- Closes the top of a robot's chassis under its load deck, shades two cameras, and leads cables up to the deck. It carries no payload.
- Datum: the top face of the frame's upper plate, over the drive axle's centre; the front is -y.
- Two side covers, one ahead of y 114 and one behind it, end at height 76, and this part rests on them. Round the nose the front one is cut lower to make room for this part's front edge, which keeps a gap of 0.3 mm to it: the cut goes to height 67.7 within x ±57.7, and to 39.7 beyond x ±85.7. It ends at y -160.7 at height 40, and at y -137.6 at height 76. The deck's underside is at 105.
- M4 threads in the plate at x ±158, y -100 and x ±135, y 150.
- Four 14 mm deck posts pass through at x ±110, y -98 and x ±90, y 123.
- Two cable connectors at x ±226, y 60. Each has a flange 12.4 x 72 mm that must rest at height 96.8, over a body 8.2 x 64 mm. Allow 60 N down on each as the deck is fitted.
- Two cameras, 70 x 18 mm, their front faces centred at x ±127, y -223, height 61. They are turned 30° outward and look 20° upward.
- Indoors. 1,500 a year.

One moulding joins a lid, two camera hoods and two cable towers, which would otherwise be five pieces to align. It is PC-ABS, 3 mm thick, moulded face up. Its flat top lies at height 79, well under the deck.

At the front corners an apron reaches down to height 40. A flared pocket in each side of it takes a camera's view, with a 60 x 10 mm opening at its floor; the lid's plate forms the pocket's roof. These face forward, so the tool has a slide there.

Each tower is 14 x 88 mm with 2.2 mm walls, and rises 17.8 mm above the lid to the connector's seat. Three ribs across its foot stiffen it. The 60 N spreads over roughly 400 mm² of wall, far below 1 MPa.

Four wells, bored 9.2 mm, reach down to the plate so that M4 screws go in from above. The post holes are 15 mm, which leaves 0.5 mm all round for the moulding's tolerance.

The part in CadQuery (millimetres):

```python
"""Top cover. Here z = 0 is the floor, 209 below the brief's datum, which is UPPER_Z; x and y are the brief's."""

import math
import cadquery as cq

PLAN_HALF, PLAN_FRONT, PLAN_REAR = 250, 272, 255
SIDE_R, CORNER_R, END_R, BROW_R = 650, 175, 330, 278
WALL = 3
BAND_Z, CREASE_Z, CHAMFER_Z, LID_Z, TOP_Z = 205, 246, 281, 285, 288
BAND_SKIN = [(CREASE_Z, 0.1), (CHAMFER_Z, -1.5), (TOP_Z, -6.5)]
APRON = [(58, 277), (86, 249)]  # lower edge of the top cover's apron
APRON_END = [(-161, 249), (-136, TOP_Z)]
EYE_ANGLE, EYE_Z, EYE_TILT, EYE_DEPTH = 30, 272, 20, 20  # pockets of the upward cameras
LID_WELLS = [(158, -100), (135, 150)]
WELL_D, WELL_BORE, WELL_FLOOR, WELL_DRAFT = 13.6, 9.2, 3, 1
DUCT_X = 226
DUCT_Y = 60
DUCT_W = 14
DUCT_L = 88
DUCT_Z = 305.8
PLATE_T = 4
UPPER_Z = BAND_Z + PLATE_T
DECK_POSTS, DECK_POST_D = [(110, -98), (90, 123)], 14
CLEAR = {3: 3.4, 4: 4.5, 5: 5.5, 6: 6.6, 8: 9}  # ISO 273 clearance holes
SIDES = (-1, 1)


def sin(angle):
    return math.sin(math.radians(angle))


def cos(angle):
    return math.cos(math.radians(angle))


def tan(angle):
    return math.tan(math.radians(angle))


def both(spots):
    """Each spot and its mirror image across x = 0."""
    return [(side * x, *rest) for x, *rest in spots for side in SIDES]


def mirrored(half):
    """The corners of a symmetric outline from those of its +x half."""
    return [*half, *((-x, *rest) for x, *rest in reversed(half))]


def corner(before, at, after, radius):
    """Start, middle and end of the arc that rounds a corner."""
    u, v = (before - at).normalized(), (after - at).normalized()
    half = u.getAngle(v) / 2
    reach = radius / math.tan(half)
    return at + u * reach, at + (u + v).normalized() * (radius / math.sin(half) - radius), at + v * reach


def outline(plane, corners):
    """The closed wire on a plane through rounded corners (x, y, radius)."""
    at = [cq.Vector(x, y, 0) for x, y, _ in corners]
    wire = cq.Workplane(plane)
    for k, (_, _, radius) in enumerate(corners):
        start, middle, end = corner(at[k - 1], at[k], at[(k + 1) % len(at)], radius)
        wire = wire.lineTo(start.x, start.y) if k else wire.moveTo(start.x, start.y)
        wire = wire.threePointArc(middle, end)
    return wire.close().val()


def oblong(plane, w, h, r):
    return outline(plane, mirrored([(w / 2, -h / 2, r), (w / 2, h / 2, r)]))


def spun(profile):
    """A body of revolution about z from corners (radius, z)."""
    return cq.Workplane("XZ").polyline(profile).close().revolve(360, (0, 0), (0, 1))


def corner_centre(length):
    """The centre of the arc that joins a side of the plan to its end."""
    side, end = cq.Vector(PLAN_HALF - SIDE_R, 0, 0), cq.Vector(0, length - END_R, 0)
    a, b, d = SIDE_R - CORNER_R, END_R - CORNER_R, (end - side).Length
    along, way = (a * a - b * b + d * d) / (2 * d), (end - side).normalized()
    return side + way * along + cq.Vector(-way.y, way.x, 0) * math.sqrt(a * a - along * along)


def on_plan(angle, grow, z=0):
    """The point of the plan whose normal is turned by angle from straight ahead toward +x."""
    front = abs(angle) < 90
    turn = abs(angle) if front else 180 - abs(angle)
    centre, radius, end_r = corner_centre(PLAN_FRONT if front else PLAN_REAR), CORNER_R, BROW_R if front else END_R
    if sin(turn) < centre.x / (end_r - CORNER_R):
        centre, radius = cq.Vector(0, centre.y - math.sqrt((end_r - CORNER_R) ** 2 - centre.x ** 2), 0), end_r
    elif cos(turn) < centre.y / (SIDE_R - CORNER_R):
        centre, radius = cq.Vector(PLAN_HALF - SIDE_R, 0, 0), SIDE_R
    x, y = centre.x + sin(turn) * (radius + grow), centre.y + cos(turn) * (radius + grow)
    return cq.Vector(math.copysign(x, angle), -y if front else y, z)


def plan(grow, z=0):
    """The plan as a wire; with the brow its nose stands 10 further out."""
    front, rear = corner_centre(PLAN_FRONT), corner_centre(PLAN_REAR)
    turns = [math.asin(front.x / (BROW_R - CORNER_R)), math.acos(front.y / (SIDE_R - CORNER_R)),
             math.pi - math.acos(rear.y / (SIDE_R - CORNER_R)), math.pi - math.asin(rear.x / (END_R - CORNER_R))]
    turns = sorted(side * math.degrees(t) for t in turns for side in SIDES)
    ends = [(a, (a + b) / 2, b) for a, b in zip(turns, turns[1:])] + [(turns[-1], 180, turns[0])]
    return cq.Wire.assembleEdges([cq.Edge.makeThreePointArc(*(on_plan(t, grow, z) for t in arc)) for arc in ends])


def skin(inset=0, top=TOP_Z):
    """The solid inside the cover's outer face, or inside a layer that lies inset under it."""
    (z0, g0), (z1, g1), (z2, g2) = BAND_SKIN
    side, chamfer = (g1 - g0) / (z1 - z0), (g2 - g1) / (z2 - z1)
    side_in, chamfer_in = inset * math.hypot(1, side), inset * math.hypot(1, chamfer)
    knee = z1 + (side_in - chamfer_in) / (side - chamfer)
    rows = [
        (z0, g0 - side_in),
        (knee, g1 - side_in + side * (knee - z1)),
        (top, g1 - chamfer_in + chamfer * (top - z1)),
    ]
    return cq.Workplane(obj=cq.Solid.makeLoft([plan(grow, z) for z, grow in rows], True))


def well(depth):
    """The outside of a screw well standing on z = 0."""
    r = WELL_D / 2
    return spun([(0, 0), (r, 0), (r + depth * tan(WELL_DRAFT), depth), (0, depth)])


def well_bore(depth):
    r, hole = WELL_BORE / 2, CLEAR[4] / 2
    return spun([(0, -1), (hole, -1), (hole, WELL_FLOOR), (r, WELL_FLOOR),
                 (r + (depth - WELL_FLOOR) * tan(WELL_DRAFT), depth), (0, depth)])


def tilted(angle, tilt):
    """The way at an angle on the plan, raised by tilt."""
    return cq.Vector(sin(angle) * cos(tilt), -cos(angle) * cos(tilt), sin(tilt))


EYES = [
    cq.Plane(on_plan(side * EYE_ANGLE, -EYE_DEPTH, EYE_Z), tilted(side * EYE_ANGLE + 90, 0), tilted(side * EYE_ANGLE, EYE_TILT))
    for side in SIDES
]


def apron_field():
    """Where the top cover reaches down into the cut of the front side cover."""
    (x0, z0), (x1, z1) = APRON
    (y1, _), (y2, z2) = APRON_END
    ahead = (
        cq.Workplane("XZ")
        .polyline(mirrored([(x0, z0), (x1, z1), (300, z1), (300, 330)]))
        .close()
        .extrude(320)
        .edges("|Y")
        .edges(cq.selectors.BoxSelector((-100, -400, 200), (100, 100, 300)))
        .fillet(14)
    )
    beside = (
        cq.Workplane("YZ")
        .polyline([(-330, z1 - 20), (y1 - (y2 - y1) * 20 / (z2 - z1), z1 - 20), (2 * y2 - y1, 2 * z2 - z1), (-330, 2 * z2 - z1)])
        .close()
        .extrude(290, both=True)
    )
    return ahead.intersect(beside)


def eye_pocket(eye, inset=0):
    """The pocket of an upward camera; the cover's plate is its roof."""
    out = cq.Vector(eye.zDir.x, eye.zDir.y, 0).normalized()
    floor_plane = cq.Plane(eye.origin - eye.zDir * inset, eye.xDir, eye.zDir)
    mouth_plane = cq.Plane(eye.origin + out * (EYE_DEPTH + 3 - inset), eye.xDir, out)
    floor = outline(floor_plane, mirrored([(37 + inset, -13 - inset, 9), (44 + inset, 13 + inset, 1)]))
    mouth = outline(mouth_plane, mirrored([(54 + inset, -19 - inset, 13), (74 + inset, 13.6 + 0.6 * inset, 1)]))
    return cq.Workplane(obj=cq.Solid.makeLoft([floor, mouth], True))


def duct(inset=0, bottom=LID_Z + 1, top=DUCT_Z):
    """A tower of the top cover, through which a cable climbs to the deck."""
    rows = []
    for z in (bottom, top):
        less = inset + (z - TOP_Z) * tan(1)
        rows.append(oblong(cq.Plane((0, 0, z)), DUCT_W - 2 * less, DUCT_L - 2 * less, 6 - less))
    return cq.Workplane(obj=cq.Solid.makeLoft(rows, True))


DUCTS = [(side * DUCT_X, DUCT_Y) for side in SIDES]


def make_top_cover():
    cover, inside = skin(), skin(WALL, LID_Z)
    for eye in EYES:
        cover = cover.cut(eye_pocket(eye))
        inside = inside.cut(eye_pocket(eye, WALL))
    below = cq.Workplane(origin=(0, 0, 200)).box(600, 600, LID_Z - 200, centered=(True, True, False))
    cover = cover.cut(inside).cut(below.cut(apron_field()))

    for eye in EYES:
        window = oblong(cq.Plane(eye.origin + eye.zDir * 2, eye.xDir, eye.zDir), 60, 10, 3)
        slot = cq.Solid.extrudeLinear(cq.Face.makeFromWires(window), cq.Vector(0, 10, 0))
        cover = cover.cut(cq.Workplane(obj=slot))

    for x, y in both(LID_WELLS):
        cover = cover.union(well(TOP_Z - UPPER_Z - 1).translate((x, y, UPPER_Z)))
        cover = cover.cut(well_bore(TOP_Z - UPPER_Z + 1).translate((x, y, UPPER_Z)))

    ribs = cq.Workplane(origin=(0, 0, TOP_Z - 1)).rarray(1, 34, 1, 3).rect(DUCT_W + 5, 2.4).extrude(11, taper=1)
    tower = duct().union(ribs)
    for x, y in DUCTS:
        cover = cover.union(tower.translate((x, y, 0)))
        cover = cover.cut(duct(2.2, LID_Z - 1, DUCT_Z + 1).translate((x, y, 0)))

    posts = (
        cq.Workplane(origin=(0, 0, LID_Z - 1))
        .pushPoints(both(DECK_POSTS))
        .circle((DECK_POST_D + 1) / 2)
        .extrude(TOP_Z - LID_Z + 2)
    )
    return cover.cut(posts)


result = make_top_cover()
```
